Please design one small retainer for all six pivots of a toy, five in one colour and one in another: 120,000 a year.

Each pivot is a steel pin whose 3 mm shank steps down to a knurled 2.4 mm end through a cone 0.3 mm high. The end stands 2.8 to 7.1 mm beyond the step. The retainer goes onto this end and stops at the cone, which sets the joint's play.

Below it turns either a wooden limb with a 3.25 mm hole, or a plastic barrel 6 mm across whose bore opens to 4.1 mm at its widest. Neither may slip over it, and on the barrel it should not stick out past the edge.

A child pushes it on with a thumb, and nothing else secures it. The worst pull along the pin is 10 N, when someone presses on the figure's hands. The toy can reach 50 °C in a sunny window.

The part has to give a little over the knurl and then hold, so I mould it in polyethylene. With 120,000 a year from one small mould, every pivot can share it.

The bore is 2.35 mm, 0.05 under the pin. On a stiffness of 1000 MPa that presses with about 12 MPa. Over 19 mm² and with a friction of 0.2, a new collar holds about 45 N. Polyethylene relaxes, more so at 50 °C, so the 10 N has to be proved on aged samples.

A 0.3 mm chamfer at the foot of the bore starts it on the pin and then seats on the cone. The outside is 5.8 mm at the foot, inside the barrel's edge, and overlaps the widest bore by at least 0.8 mm all round. The height is 2.8 mm, so it sits fully even on the shortest pin end. There the pin's tip, chamfered by 0.3 mm, leaves 2.2 mm to grip: 17 mm², or about 40 N when new.

On a 7.1 mm end, which four of the pins have, a thumb can't push the collar home: 4.3 mm of bare pin stands out of it, and the thumb meets that first. So I ask the pins' designer to shorten these four by 4 mm, to ends of 3.1 mm, before anything is made. Then only 0.3 mm stands out, and the collar keeps its full grip.

The outside tapers by 1° to leave the mould, and its top edge is rounded to 0.3 mm for the thumb.

CAD program (OpenSCAD, mm):

```openscad
// Collar.

$fn = 96;

PLASTIC_GRIP = 0.05;  // the bore is this much under the pin's knurled end, which is WIRE_D across
WIRE_D = 2.4;
COLLAR_D = 5.8;
COLLAR_H = 2.8;
COLLAR_R = 0.3;
DRAFT = 1;
BORE_LEAD = 0.3;

BORE_R = (WIRE_D - PLASTIC_GRIP) / 2;
ARC_STEPS = 24;

module collar() {
    // centre of the rounding between the drafted side and the top
    arc_z = COLLAR_H - COLLAR_R;
    arc_x = COLLAR_D / 2 - arc_z * tan(DRAFT) - COLLAR_R / cos(DRAFT);

    rotate_extrude()
        polygon(concat(
            [[BORE_R + BORE_LEAD, 0], [COLLAR_D / 2, 0]],
            [for (i = [0 : ARC_STEPS])
                let (a = DRAFT + (90 - DRAFT) * i / ARC_STEPS)
                [arc_x + COLLAR_R * cos(a), arc_z + COLLAR_R * sin(a)]],
            [[BORE_R, COLLAR_H], [BORE_R, BORE_LEAD]]
        ));
}

collar();
```
